A cart's drive wheel is steered by a pinion that walks round a fixed ring. Please design the ring.

It hangs under a level plate and fits round a slewing bearing of 210 mm outside diameter, which centres it. The plate has eight 11 mm holes on a 240 mm circle for M10 screws from above, 20 mm deep through the plate. The pinion has 22 teeth of module 2.5 at 20°, and its axis is 165 mm from the ring's. Its teeth lie between 2 and 26 mm below the plate. A second, plastic pinion for the angle encoder meshes with the same teeth.

The steering drive gives 200 N·m about the ring's axis, and 500 at peak, in both directions over ±110°. A turning plate passes 31 mm below the fixed one. The gears run dry of dirt but with little care. 240 a year.

At 165 mm centres and module 2.5, the ring has 2 x 165 / 2.5 - 22 = 110 teeth, on a 275 mm pitch circle. The peak of 500 N·m puts 500 / 0.1375 = 3.6 kN on a tooth. With a 22 mm face that is about 150 MPa at the root, which 42CrMo4 bears easily. The same few teeth work most of the time, so they are induction hardened against wear.

The ring is 25 mm high. The upper 3 mm is a plain shoulder, 262 mm across, that lies on the plate and sets the teeth below it, inside the pinion's width. It ends 6 mm above the turning plate.

The bore is 210.08 mm, ground after hardening, so the bearing centres the teeth. Eight M10 threads go right through on the 240 mm circle, with about 10 mm of steel to the bore and 9 to the roots of the teeth. The teeth are cut 0.2 mm thin for backlash. The blank is turned from a rolled ring, then drilled, tapped and hobbed.

The model, in FreeCAD:

```python
"""Ring gear, the way up it is fitted: z = 0 is its lower face, and the plate's underside is at z = 25."""

import math
import FreeCAD as App
import Part
from FreeCAD import Vector

SLEW_OD = 210
MODULE = 2.5
RING_TEETH = 110
BACKLASH = 0.2
ROOT_R = 1.5
RING_FACE, RING_HUB_H, RING_HUB_D, RING_PCD, RING_SCREWS = 22, 3, 262, 240, 8
RING_PLAY = 0.08


def polar(diameter, count, start=0):
    return [(diameter / 2 * math.cos(a), diameter / 2 * math.sin(a)) for a in (math.radians(start + 360 * k / count) for k in range(count))]


def circle_at(part, d, z):
    return [e for e in part.Edges if isinstance(e.Curve, Part.Circle) and abs(e.Curve.Radius - d / 2) < 1e-3 and abs(e.Curve.Center.z - z) < 1e-3]


def bars(points, d, low, high):
    """Upright round bars, to add as pins or take away as holes."""
    return [Part.makeCylinder(d / 2, high - low, Vector(x, y, low)) for x, y in points]


def spline(points):
    curve = Part.BSplineCurve()
    curve.interpolate(points)
    return curve.toShape()


def gear(teeth):
    """Involute spur teeth, 20 degrees, with one tooth on +x."""
    pitch = MODULE * teeth / 2
    base, tip, root = pitch * math.cos(math.radians(20)), pitch + MODULE, pitch - 1.25 * MODULE
    involute = lambda r: math.tan(a := math.acos(min(base / r, 1))) - a
    half = lambda r: (math.pi * MODULE / 2 - BACKLASH) / 2 / pitch + involute(pitch) - involute(r)
    at = lambda r, a: Vector(r * math.cos(a), r * math.sin(a), 0)
    foot, step = root + 0.3 * MODULE, 2 * math.pi / teeth
    flank = [(root, half(foot) + 0.24 * MODULE / root), *((r, half(r)) for r in (foot, (foot + pitch) / 2, pitch, (pitch + tip) / 2, tip))]
    edges = []
    for k in range(teeth):
        up, down = [at(r, k * step - a) for r, a in flank], [at(r, k * step + a) for r, a in flank[::-1]]
        edges += [spline(up), Part.Arc(up[-1], at(tip, k * step), down[0]).toShape(), spline(down),
                  Part.Arc(down[-1], at(root, (k + 0.5) * step), at(root, (k + 1) * step - flank[0][1])).toShape()]
    return Part.Face(Part.Wire(edges))


RING_HOLES = polar(RING_PCD, RING_SCREWS)

wheel = gear(RING_TEETH).extrude(Vector(0, 0, RING_FACE))
wheel = wheel.fuse(Part.makeCylinder(RING_HUB_D / 2, RING_HUB_H, Vector(0, 0, RING_FACE)))
wheel = wheel.makeFillet(ROOT_R, circle_at(wheel, RING_HUB_D, RING_FACE))
top, bore = RING_FACE + RING_HUB_H, (SLEW_OD + RING_PLAY) / 2
wheel = wheel.cut(Part.makeCylinder(bore, top))
wheel = wheel.cut(Part.makeCone(bore, bore + 1, 1, Vector(0, 0, top - 1)))
wheel = wheel.cut(bars(RING_HOLES, 10, 0, top))

result = wheel
Part.show(result)
```
